- Brings a gripper's air connection out behind the clamp that holds it.
- Datum: the clamp's front face. Its bore is 10 mm and runs 22 mm back.
- The gripper's shank fills the first 15 mm and ends in an M5 port, threaded 6.6 mm deep. The clamp must grip the shank alone.
- A captive sealing washer, 8.8 mm across, 1 mm thick and 4.8 mm in the bore, goes between shank and this part.
- At the rear, a hose barb screws in: M5 stud 5 mm long, on an equal washer.
- With the clamp slack, the gripper must not fall out forwards.
- Tightened to 1 N m from behind, before the barb is fitted.
- Air at up to 8 bar; 5 to 60 °C.
- One per set, 1,500 a year.

The port has to move from 15 mm to beyond 22 mm. After the washer, a 6.5 mm stem takes it to 22.5 mm, so the collar stays 0.5 mm off the clamp and the washer is squeezed properly. The stem is 9.5 mm across, so the 10 mm bore closes on the shank and not on it. The collar is 13 mm across and cannot pass the bore, which keeps the gripper captive. Four shallow grooves run round it.

The M5 stud has a 4 mm neck where the washer snaps in. A 2.2 mm air passage leaves 0.9 mm of wall there, so I use 7075 for its strength.

With the stem down the bore, only the rear is open to a tool. A hexagon socket for a 3 mm key therefore lies under the M5 port, 10 mm deep, with just under 3 mm of it below the port's drilling.

Stud, stem and collar are turned on the bar, the port is cut from the other end, and the socket is broached.

The part in build123d (millimetres):

```python
"""Shank extension; z runs back from its sealing face, which stands 16 mm behind the clamp's front face."""

from math import radians, tan
from build123d import *

M5, M5_PITCH = 5, 0.8
M5_CORE = M5 - M5_PITCH
BREAK = 0.3                     # chamfer at mouths and edges
POINT = 140                     # drill point
SHANK_L = 15
PORT_THREAD, PORT_DRILL = 6.6, 9            # depths
STUD_L, STUD_LEAD, NECK_D, NECK_L = 5, 0.6, 4, 1.1
BARB_BORE = 2.2
WASHER_T = 1
HEAD_L = 22
RING_D, RING_L = 13, 5
RING_GAP = 0.5                  # the collar stays off the clamp head, so that the washer is squeezed
STEM_D = 9.5                    # the clamp grips the shank alone
STEM_L = HEAD_L + RING_GAP - SHANK_L - WASHER_T
EXTENSION_L = STEM_L + RING_L
EXTENSION_THREAD, EXTENSION_DRILL = 5.4, 7              # depths of its port
KEY_AF, KEY_DEPTH, KEY_PILOT, PILOT_DEPTH = 3.05, 10, 3.1, 10.5     # a socket to ISO 4762 under the port takes a 3 mm hex key
RING_GROOVES, RING_PITCH, RING_GROOVE_W, RING_GROOVE_DEPTH = 4, 1, 0.5, 0.4
DOWN = (Align.CENTER, Align.CENTER, Align.MAX)


def section(points):
    """Half the section of a round piece about z, from (radius, z) points."""
    with BuildSketch(Plane.XZ) as half:
        Polygon(*points, align=None)
    return half.sketch


def drilled(d, depth):
    """The room that a drill leaves below z = 0, with its point."""
    with BuildPart() as room:
        revolve(section([(0, 0), (d / 2, 0), (d / 2, -depth), (0, -depth - d / 2 / tan(radians(POINT / 2)))]), Axis.Z)
    return room.part


def mouth(d, size):
    """A 45 degree chamfer at the mouth of a hole that goes down from z = 0."""
    with BuildPart() as room:
        Cone(d / 2, d / 2 + size, size, align=DOWN)
    return room.part


def air_port(thread_depth=PORT_THREAD, drill_depth=PORT_DRILL):
    """An M5 port that goes down from z = 0."""
    with BuildPart() as room:
        add(drilled(M5_CORE, drill_depth))
        Cylinder(M5 / 2, thread_depth, align=DOWN)
        add(mouth(M5, BREAK))
    return room.part


STUD_OUTLINE = [(M5 / 2 - STUD_LEAD, -STUD_L), (M5 / 2, STUD_LEAD - STUD_L), (M5 / 2, -NECK_L), (NECK_D / 2, -NECK_L), (NECK_D / 2, 0)]
RING_GROOVE_Z = [EXTENSION_L - (k + 1) * RING_PITCH - RING_GROOVE_W / 2 for k in range(RING_GROOVES)]
STEM_OUTLINE = [(STEM_D / 2 - BREAK, 0), (STEM_D / 2, BREAK), (STEM_D / 2, STEM_L), (RING_D / 2, STEM_L)]

r, bore = RING_D / 2, BARB_BORE / 2
with BuildPart() as extension:
    with BuildSketch(Plane.XZ):
        Polygon((bore, -STUD_L), *STUD_OUTLINE, *STEM_OUTLINE, (r, EXTENSION_L - BREAK), (r - BREAK, EXTENSION_L), (bore, EXTENSION_L), align=None)
        with Locations(*[(r, z) for z in RING_GROOVE_Z]):
            Rectangle(2 * RING_GROOVE_DEPTH, RING_GROOVE_W, align=(Align.CENTER, Align.MIN), mode=Mode.SUBTRACT)
    revolve(axis=Axis.Z)
    with Locations((0, 0, EXTENSION_L)):
        add(air_port(EXTENSION_THREAD, EXTENSION_DRILL), mode=Mode.SUBTRACT)
        add(drilled(KEY_PILOT, PILOT_DEPTH), mode=Mode.SUBTRACT)
    with BuildSketch(Plane.XY.offset(EXTENSION_L)):
        RegularPolygon(KEY_AF / 2, 6, major_radius=False)
    extrude(amount=-KEY_DEPTH, mode=Mode.SUBTRACT)

result = extension.part
```
